- Cross member that ties together the two uprights of a hoist-hung glass lifter's lift bar. One piece must serve in all three places.
- Uprights: steel tubes, 60 mm deep front to back, inner faces 130 mm apart. Nothing may stand out in front of or behind them.
- In the lowest place it carries two 8 mm lugs, centred 20.5 mm either side of its middle. Through them an actuator pulls down with 8.6 kN, on a line 56 mm in front of the rung's axis.
- In the lower two places a control box is held to its front face by two M5 screws, 90 mm apart at mid-height.
- In the top place two 8 mm eye plates hang the lifter and its load, 5.5 kN in all, from the hoist. They are welded to the uprights and to the rung's front and back faces, after the rung's ends are welded.
- Dry indoor use.
- 450 a year.

The pull sits 56 mm in front of the axis, so this piece is twisted as well as bent, and a closed section suits both. I take 60 x 60 x 5 mm square tube in S355, sawn square to 130 mm and welded between the uprights, flush front and back.

Bending is 4.3 kN x 44.5 mm = 191 N m, or 11 MPa. Each end takes half the twist, 240 N m, or 8 MPa. The top place asks no more: even with all 5.5 kN on the middle of the rung, bending is 5.5 kN x 130 mm / 4 = 179 N m. The wall is set by the screws instead: 5 mm gives M5 a thread as long as its diameter, so the box needs no nuts inside a closed tube.

The two threaded holes go through the front wall only, 45 mm either side of the middle. They also vent the tube while its ends are welded shut, which is why the top rung has them too.

The model, in build123d:

```python
"""Rung. x runs along its axis from the left end, seen from the front; y is up and z to the front."""

from math import cos, radians, sin
from build123d import *

UPRIGHT = (60, 30)
UPRIGHT_X = 80
BAR_INNER = UPRIGHT_X - UPRIGHT[1] / 2
RUNG = 60
RUNG_WALL = 5
BOX_SCREW_X = 45


def rod(d, z0, z1, mode=Mode.ADD):
    with Locations((0, 0, (z0 + z1) / 2)):
        Cylinder(d / 2, abs(z1 - z0), mode=mode)


def bore(d, z0, z1):
    rod(d, z0, z1, Mode.SUBTRACT)


def sawn(section, length, start=0, end=0):
    """Stock along x from 0, its ends mitred about z."""
    extrude(section, length + 100, both=True)
    for x, mitre, keep in ((0, start, Keep.TOP), (length, end, Keep.BOTTOM)):
        split(bisect_by=Plane((x, 0, 0), z_dir=(cos(radians(mitre)), -sin(radians(mitre)), 0)), keep=keep)


def box_section(width, height, wall):
    with BuildSketch(Plane.YZ) as section:
        RectangleRounded(width, height, 2 * wall)
        RectangleRounded(width - 2 * wall, height - 2 * wall, wall, mode=Mode.SUBTRACT)
    return section.sketch


with BuildPart() as rung:
    sawn(box_section(RUNG, RUNG, RUNG_WALL), 2 * BAR_INNER)
    with Locations(*[(BAR_INNER + k * BOX_SCREW_X, 0) for k in (-1, 1)]):
        bore(5, 0, RUNG)  # M5 for the box; they also vent the tube

result = rung.part
```
